- A prism box on a compass sight tilts about this piece, which stands out from a fixed hub.
- Datum: the hub's end face. The hub has a 6.0 mm blind bore, 8 mm deep, and an M3 screw that reaches it from the side, 3.9 mm in.
- A wave washer needs 0.6 mm next to the hub. Then comes the box: a 6.0 mm bore for 20 mm, opening into one of 8 mm.
- The box must be kept on, and pressed against the washer so that it holds its tilt.
- Worst load: a 20 N push on the handwheel, 69 mm from the hub's face.
- Salt air, greased, non-magnetic; 300 a year.

The push on the wheel bends the axle at the hub's face: 20 N × 69 mm / 20.8 mm³ = 66 MPa. Phosphor bronze carries that easily, runs well in a brass box and does not disturb the compass. The piece is turned, with one flat milled on it.

The shaft is 5.96 mm across, a close running fit. A head 7.6 mm across and 2 mm thick passes down the box's 8 mm bore and bears on the step at its end, so it keeps the box on without showing outside.

Under the head the shaft is 28 mm long: 20 in the box, 0.6 for the washer and 7.4 in the hub. That leaves 0.6 mm at the bottom of the bore, so the fitter can push the axle in until the washer gives the right drag. The M3 screw then clamps on a flat 0.5 mm deep and 4 mm long. The flat lies wholly inside the hub, clear of the section that bends most.

CAD program (CadQuery, mm):

```python
"""Prism axle. The box turns on it, under its head. It is pushed home against the wave washer, and then a screw in the hub clamps its flat.

z = 0 is the underside of the head, and z points away from the hub, whose end face lies at z = -20.6.
CLAMP_X and AXLE_X are measured from the middle of the box's width.
"""

import cadquery as cq

RUN = 0.04
EDGE = 0.5  # chamfer on turned edges
CLAMP_X = -29.5
BOX_W = 50
AXLE_D, AXLE_OUT, AXLE_HEAD_D, AXLE_HEAD_H, FLAT_DEPTH, FLAT_W = 6, 8, 7.6, 2, 0.5, 4
SPIGOT_D = 8
SPIGOT_ROOM = 30
AXLE_X = BOX_W / 2 - SPIGOT_ROOM


def flat(r, top, width):
    """A flat on the +y side of a shaft, r from its axis."""
    return (
        cq.Workplane("XY", origin=(0, r, top - width))
        .box(SPIGOT_D, SPIGOT_D, width, centered=(True, False, False))
    )


head = cq.Workplane("XY").circle(AXLE_HEAD_D / 2).extrude(AXLE_HEAD_H)
shaft = (
    cq.Workplane("XY")
    .circle((AXLE_D - RUN) / 2)
    .extrude(-(BOX_W - SPIGOT_ROOM + AXLE_OUT))
    .faces("<Z")
    .edges()
    .chamfer(EDGE)
)

result = head.union(shaft).cut(
    flat(AXLE_D / 2 - FLAT_DEPTH, CLAMP_X - AXLE_X + FLAT_W / 2, FLAT_W)
)
```
